- Closes the tail of a quadcopter round its battery socket and holds the video antenna up and clear.
- Datum: midpoint between two 5 mm posts, which stand 12.6 to each side, at deck level. Sizes in mm.
- It fills the height from 7.5 up, where another bracket ends, to the roof's underside at 23.
- The socket hangs from the roof, centred 8.1 aft: body 15.6 × 8.2, ears 26.2 across and 5 wide, contacts reaching 12.5 down.
- Propeller discs of 64.7 radius turn at 83.5 to each side and 15.5 aft, at the height of this part. Keep at least 2.5 away from them.
- The antenna has a 4 mm stalk with a 17 mm cap on top and a thin lead below. It must come out by hand when damaged.
- 1,000 a year, outdoors.

The propellers set the width. The flanks stand 15.5 mm from the centre line, with small ribs out to 16, and the discs pass 3.0 mm from those ribs.

Two sleeves with 5.3 mm bores slide over the posts, so the roof holds the part down and it needs no screws. Inside, the room is 27 mm wide where the socket's ears hang, 0.4 mm clear on each side.

The antenna leans back 25.5°, which carries its cap away from the battery. Its stalk sits 11 mm deep. The lower part of that socket is cut into four spring jaws, 1.1 mm thick, with a ring inside that bites 0.15 mm into the stalk from each side. I estimate a push of 10 N to fit it, to be tested. The stalk enters the slope 20.6 mm aft, so that the front jaw's tip stands 0.2 mm behind the room for the battery socket and all four jaws keep their 1.1 mm. At 19.4 mm the room would cut into the front jaw, and leave it 0.4 mm thick at the ring and nothing at its tip.

Jaws inside a leaning hole can't be moulded simply, so I print the part in PA12. Two spare holes beside the antenna can take a pair of thin others; they are blind, 3.2 mm wide and 5 mm deep, so the leads of those must run outside.

The model, in build123d:

```python
"""Tail mount. Shrouds the battery socket and carries the video antenna; it slides over the rear standoffs.
The origin is the aircraft's: the brief's datum lies at (0, 54.2, 13), and +y points aft."""

import math
from build123d import *

PLATE_T = 2.5
ARM_T = 5
STANDOFF_H = 23
BOTTOM_Z = 3
ARM_Z = BOTTOM_Z + PLATE_T
MID_Z = ARM_Z + ARM_T
DECK_Z = MID_Z + PLATE_T
TOP_Z = DECK_Z + STANDOFF_H
REAR_POST = (12.6, 54.2)
SLEEVE_D = 8
SLEEVE_BORE = 5.3
TAIL_SEAM_Z = 20.5
TAIL_OUT = 15.5
TAIL_RIB_Y = 64
TAIL_RIB_D = 1
TAIL_SLOPE_L = 7.1
TAIL_PLAN = [(TAIL_OUT, REAR_POST[1], 0), (TAIL_OUT, 65.5, 1), (13, 68.5, 1), (12.6, 82, 0)]
LUG_PLAN, LUG_L, LUG_T, LUG_HOLE, LUG_HOLE_AT = [(8.5, 75.2, 0), (8.5, 78.2, 0), (5.8, 81.7, 2), (5.8, 90.2, 0)], 16, 6.5, 5.5, 11.5
TAIL_ROOM = [(8, 49, 0), (8, 58.8, 0), (13.5, 58.8, 0.5), (13.5, 64.5, 1), (10.5, 67.3, 1)]
ANTENNA_AT, ANTENNA_LEAN, ANTENNA_D, ANTENNA_SUNK = (74.8, 34.3), 25.5, 4, 11  # far enough aft to keep the front jaw out of TAIL_ROOM
GRIP_PLAY = 0.2
GRIP_BITE = 0.3
COAX_WAY = 3.2
JAW_ROOT, JAW_RING, JAW_T, JAW_GAP = 4, 9.4, 1.1, 0.7  # four spring jaws take the video antenna with about 10 N


def rounded(corners, plane=Plane.XY):
    """A polygon whose corners (x, y, radius) are filleted."""
    points, arcs = [Vector(*c[:2]) for c in corners], []
    for k, (p, corner) in enumerate(zip(points, corners)):
        back, ahead = (points[k - 1] - p).normalized(), (points[(k + 1) % len(points)] - p).normalized()
        radius, half = corner[2] if len(corner) > 2 else 0, math.radians(back.get_angle(ahead)) / 2
        if radius and half < 1.565:
            leg = radius / math.tan(half)
            arcs.append((p + back * leg, p + (back + ahead).normalized() * (radius / math.sin(half) - radius), p + ahead * leg))
        else:
            arcs.append((p,))
    edges = []
    for before, arc, p, q in zip(arcs[-1:] + arcs, arcs, points[-1:] + points, points):
        assert (arc[0] - before[-1]).dot(q - p) > 0, f"the fillets at {p} and {q} overlap"
        edges += [Edge.make_line(before[-1], arc[0])] + [Edge.make_three_point_arc(*arc) for _ in arc[2:]]
    with BuildSketch(plane) as sketch:
        add(Face(Wire(edges)))
    return sketch.sketch


def both(half):
    """The left half's points, followed by their mirror images."""
    return [*half, *[(-p[0], *p[1:]) for p in reversed(half) if p[0]]]


def along(at, angle, u, v):
    """The point u from a place along a line at that angle in degrees, and v across it."""
    a = math.radians(angle)
    return at[0] + u * math.cos(a) - v * math.sin(a), at[1] + u * math.sin(a) + v * math.cos(a)


def turned(points):
    """The half section (radius, z) of a round piece."""
    return rounded(points, Plane.XZ)


ANTENNA_PLACE = Pos(0, *ANTENNA_AT) * Rot(-ANTENNA_LEAN, 0, 0)


def ringed_bore(diameter, rings):
    """The wall (radius, z) of a bore whose rings bite into a sleeve of that diameter."""
    wall, crest = (diameter + GRIP_PLAY) / 2, (diameter - GRIP_BITE) / 2
    return [point for z in rings for point in ((wall, z + 0.8), (crest, z), (wall, z - 0.8))]


def on_slope(back, up=0.0):
    """The point (y, z) so far behind the video antenna along the tail's sloping top."""
    return along(ANTENNA_AT, -ANTENNA_LEAN, back, up)


def tail_posts():
    """The plan of the sleeves round the rear standoffs and of the ribs on the flanks, which tail and bracket share."""
    with BuildSketch() as sketch:
        with Locations(*both([REAR_POST])):
            Circle(SLEEVE_D / 2)
        with Locations(*both([(TAIL_OUT, TAIL_RIB_Y)])):
            Circle(TAIL_RIB_D / 2)
    return sketch.sketch


floor, height = Plane.XY.offset(TAIL_SEAM_Z), TOP_Z - TAIL_SEAM_Z
brow = on_slope((ANTENNA_AT[1] - TOP_Z) / math.sin(math.radians(ANTENNA_LEAN)))
with BuildPart() as lug:
    extrude(rounded([on_slope(0), on_slope(0, -LUG_T), (*on_slope(LUG_L, -LUG_T), 1), (*on_slope(LUG_L), 1)], Plane.YZ), 10, both=True)
    extrude(rounded(both(LUG_PLAN)), TOP_Z, mode=Mode.INTERSECT)
with BuildPart() as part:
    extrude(rounded(both(TAIL_PLAN), floor), height)
    side_view = [(50, TAIL_SEAM_Z), (75, TAIL_SEAM_Z), (*on_slope(TAIL_SLOPE_L), 0.8), (*brow, 0.8), (50, TOP_Z)]
    extrude(rounded(side_view, Plane.YZ), 20, both=True, mode=Mode.INTERSECT)
    add(lug.part)
    for side in (1, -1):
        shoulder = [(side * 8.6, 0.1), (side * 15, 0.1), (side * 15, -5.5)]
        extrude(rounded(shoulder, Plane(ANTENNA_PLACE * Plane.XZ.offset(4).location)), -14, mode=Mode.SUBTRACT)
    extrude(floor * tail_posts(), height)
    extrude(rounded(both(TAIL_ROOM), floor), height, mode=Mode.SUBTRACT)
    with Locations(*both([REAR_POST])):
        Hole(SLEEVE_BORE / 2)
    ring_, bore = ringed_bore(ANTENNA_D, [-JAW_RING]), (ANTENNA_D + GRIP_PLAY) / 2
    back, tip = bore + JAW_T, JAW_GAP - ANTENNA_SUNK
    socket = [(0, 1), (bore + 0.8, 1), (bore, -0.5), *ring_, (bore, tip), (back, tip), (back, -JAW_ROOT), (back + JAW_GAP, -JAW_ROOT),
              (back + JAW_GAP, -ANTENNA_SUNK), (COAX_WAY / 2, -ANTENNA_SUNK), (COAX_WAY / 2, -20), (0, -20)]
    revolve(ANTENNA_PLACE * turned(socket), Axis(ANTENNA_PLACE), mode=Mode.SUBTRACT)
    with BuildSketch(Plane(ANTENNA_PLACE).offset(-JAW_ROOT)):
        for angle in (45, -45):
            Rectangle(2 * back + JAW_GAP, JAW_GAP, rotation=angle)
    extrude(amount=JAW_ROOT - ANTENNA_SUNK, mode=Mode.SUBTRACT)
    with Locations(ANTENNA_PLACE):
        with Locations((0, LUG_HOLE_AT)):
            Hole(LUG_HOLE / 2, LUG_T + 1)
        for side in (1, -1):  # spare sockets for a pair of antennas
            with Locations(Pos(side * 9, 1, -0.5) * Rot(0, side * 25, 0)):
                Hole(1.6, 5)

result = part.part
```
